A servo motor's encoder needs a closed cover against oil mist and lint. Measured from the seam with the 60 mm square rear shield, the encoder is 35 mm across and ends at 19.3 mm; its turning 10 mm hub ends at 22.7 mm. The shield offers a 53.96 mm spigot, 3.5 mm long with an O-ring, and four M3 threads 9 mm deep at x -16.3, y 26 mm from the axis and every 90° from there. On the -x side, 30 mm from the axis, a gasketed lead outlet 32 mm wide runs from 0.6 to 17.1 mm. Its two M2.5 screws enter 3.5 mm deep at 8.6 mm, y ±12.2. The lead's rubber grommet slides in from the seam; free, it is 8.8 mm wide there and 8.3 mm at its end, and reaches 13.7 mm. To seal, it needs a squeeze of 0.2 mm at each side and at its end. Room ends 39 mm behind the seam, and 8.5 mm screw heads must pass each corner, 24.75 mm out both ways. Yearly need: 20,000.

A deep cup with notches and recessed corners suits die casting in A380. The outside drafts 1° and the inside 2°. Afterwards only the rim, register, outlet face and holes are machined.

The cup is 24 mm deep with a 2 mm floor, which leaves 1.3 mm behind the turning hub. The register is bored to 54 mm and 4 mm deep, so the 3.5 mm spigot never bottoms.

M3 x 30 screws sit in corner notches 4 mm deep. Their 3 mm heads stay below the rear face, and with the seat at 22 mm they reach 8 mm into the shield's 9 mm of thread.

The grommet's notch is open at the rim, so the die forms it without a separate core and the grommet slides in. At 8.4 mm wide at the rim and 13.5 mm long, the notch gives the rubber its 0.2 mm of squeeze. The outlet's M2.5 holes are blind. At y ±12.2 the round cup leaves enough wall for a 5 mm drilling with about 1 mm of metal behind it, so the screws open no leak.

The part in build123d (millimetres):

```python
"""Encoder cap."""

import math
from build123d import *

FRAME = 60
HALF = FRAME / 2
FLANGE_L, HOUSING_L, SHIELD_L, CAP_L = 10.5, 70.5, 15, 26
HOUSING_Z = FLANGE_L
SHIELD_Z = HOUSING_Z + HOUSING_L
CAP_Z = SHIELD_Z + SHIELD_L
LOBE, RECESS, STEP_AT = 19.3, 20.3, 25  # the two-step corner recesses clear the heads of M5 mounting screws
LOBE_R, RECESS_R, STEP_R = 2, 3, 1.2
DRAFT, CORE_DRAFT, STOCK = 1, 3, 0.5  # die castings
LEAD_IN = 0.4
PITCH = {2: 0.4, 2.5: 0.45, 3: 0.5, 5: 0.8}
CLEAR = {2: 2.4, 2.5: 2.9, 3: 3.4}
CAP_SCREW_AT = (-16.3, 26)
NOTCH_W, NOTCH_DEEP = 7.4, 4
SPIGOT_D = 54
SPIGOT_L = 3.5
CAP_FLOOR, CAP_DRAFT, CAP_EDGE, CAP_NOTCH = 2, 2, 0.5, 12.8
LEAD_NOTCH_L = 13.5
COVER_L = 16.5
COVER_W = 32
COVER_WALL = 1.4
RIDGE_R = 5.6
TUNNEL_R = RIDGE_R - COVER_WALL
COVER_SCREW_AT = (8, 12.2)
COVER_TAP = 4.2
COVER_DRILL = 5
FEEDBACK_COVER_Z = 96.6


def lean(length, angle):
    return length * math.tan(math.radians(angle))


def polar(radius, angle):
    return radius * math.cos(math.radians(angle)), radius * math.sin(math.radians(angle))


def turned(points, angle):
    c, s = polar(1, angle)
    return [(x * c - y * s, x * s + y * c) for x, y in points]


def around(points, count):
    return [p for k in range(count) for p in turned(points, 360 * k / count)]


def outline(points):
    """A sketch through corners (x, y), or (x, y, radius) where they are rounded."""
    with BuildSketch() as sketch:
        with BuildLine():
            Polyline(*[p[:2] for p in points], close=True)
        make_face()
        for x, y, radius in (p for p in points if len(p) == 3):
            fillet(sketch.vertices().sort_by_distance((x, y, 0))[0], radius)
    return sketch.sketch


def spun(points):
    """A solid of revolution about z, through corners (radius, z)."""
    with BuildPart() as solid:
        with BuildSketch(Plane.XZ):
            add(outline(points))
        revolve(axis=Axis.Z)
    return solid.part


def tapped(d, thread, drill=None):
    """A blind tapped hole along +z: the thread at its major diameter, the core hole, the drill's point."""
    core, drill = (d - PITCH[d]) / 2, drill or thread + 3 * PITCH[d]
    return spun([(0, 0), (d / 2, 0), (d / 2, thread), (core, thread), (core, drill), (0, drill + lean(core, 20))])


def body_section(inset=0):
    """The square section with its four stepped corner recesses."""
    step, middle = RECESS - LOBE, STEP_AT - lean(inset, 45 / 2)
    flank = [(HALF - inset, LOBE - inset), (middle + step / 2, LOBE - inset), (middle - step / 2, RECESS - inset)]
    corner = [*flank, (RECESS - inset, RECESS - inset), *[(y, x) for x, y in reversed(flank)]]
    radii = [LOBE_R - inset, STEP_R + inset, STEP_R - inset]
    return outline([(*p, r) for p, r in zip(around(corner, 4), [*radii, RECESS_R + inset, *reversed(radii)] * 4)])


def drafted_body(start, end, draft):
    """A cast length of the body, narrowing toward its end."""
    with BuildPart() as body:
        for z in (start, end):
            with BuildSketch(Plane.XY.offset(z)):
                add(body_section(lean(z - start, draft)))
        loft(ruled=True)
    return body.part


def side_face(z, lift=0):
    """The outlet side at z: x along the motor, z out of the face."""
    return Plane((-HALF - lift, 0, z), x_dir=(0, 0, 1), z_dir=(-1, 0, 0))


CAP_SCREWS = around([CAP_SCREW_AT], 4)
COVER_SCREWS = [(COVER_SCREW_AT[0], side * COVER_SCREW_AT[1]) for side in (1, -1)]


def outlet_pad(start, end):
    """Cast pad that is milled square for an outlet cover."""
    with BuildPart() as pad:
        with BuildSketch(Plane.XY.offset(start)):
            with Locations((-HALF, 0)):
                Rectangle(3 * STOCK, COVER_W + STOCK)
        extrude(amount=end - start, taper=1.5 * DRAFT)
    return pad.part


def lead_notch():
    """The notch in the cap's rim that takes the feedback lead's grommet."""
    slope = lean(LEAD_NOTCH_L, DRAFT)
    with BuildPart() as notch:
        with BuildSketch(side_face(0, 2)):
            add(outline([(-STOCK, -TUNNEL_R), (LEAD_NOTCH_L, slope - TUNNEL_R, 1), (LEAD_NOTCH_L, TUNNEL_R - slope, 1), (-STOCK, TUNNEL_R)]))
        extrude(amount=-8)
    return notch.part


def cap_casting():
    mouth, floor = SPIGOT_D / 2 - STOCK / 2, CAP_L - CAP_FLOOR
    with BuildPart() as casting:
        add(drafted_body(-STOCK, CAP_L, DRAFT))
        chamfer(casting.edges().group_by(Axis.Z)[-1], CAP_EDGE)
        add(outlet_pad(-STOCK, FEEDBACK_COVER_Z + COVER_L - CAP_Z))
        with BuildSketch(Plane.XY.offset(CAP_L - NOTCH_DEEP)):  # notches for the cap screws' heads
            with PolarLocations(0, 4), Locations((-CAP_NOTCH, CAP_SCREW_AT[1] - NOTCH_W / 2)):
                RectangleRounded(2 * NOTCH_W, 2 * NOTCH_W, 3, align=(Align.MAX, Align.MIN))
        extrude(amount=NOTCH_DEEP + STOCK, taper=-CORE_DRAFT, mode=Mode.SUBTRACT)
        add(spun([(0, -STOCK), (mouth, -STOCK), (mouth - lean(floor + STOCK, CAP_DRAFT), floor, 3), (0, floor)]), mode=Mode.SUBTRACT)
        add(lead_notch(), mode=Mode.SUBTRACT)
    return casting.part


CAP_BORE = [(SPIGOT_D / 2 + LEAD_IN, 0), (SPIGOT_D / 2, 2 * LEAD_IN), (SPIGOT_D / 2, SPIGOT_L + STOCK), (SPIGOT_D / 2 - 1, SPIGOT_L + STOCK + 1)]

with BuildPart() as cap:
    add(cap_casting())
    split(bisect_by=Plane.XY, keep=Keep.TOP)
    split(bisect_by=side_face(0), keep=Keep.BOTTOM)
    add(spun([(0, 0), *CAP_BORE, (0, CAP_BORE[-1][1])]), mode=Mode.SUBTRACT)
    with Locations(*CAP_SCREWS):
        Hole(CLEAR[3] / 2)
    with Locations(side_face(FEEDBACK_COVER_Z - CAP_Z)), Locations(*COVER_SCREWS), Locations(Rot(180, 0, 0)):
        add(tapped(2.5, COVER_TAP, COVER_DRILL), mode=Mode.SUBTRACT)

result = cap.part
```
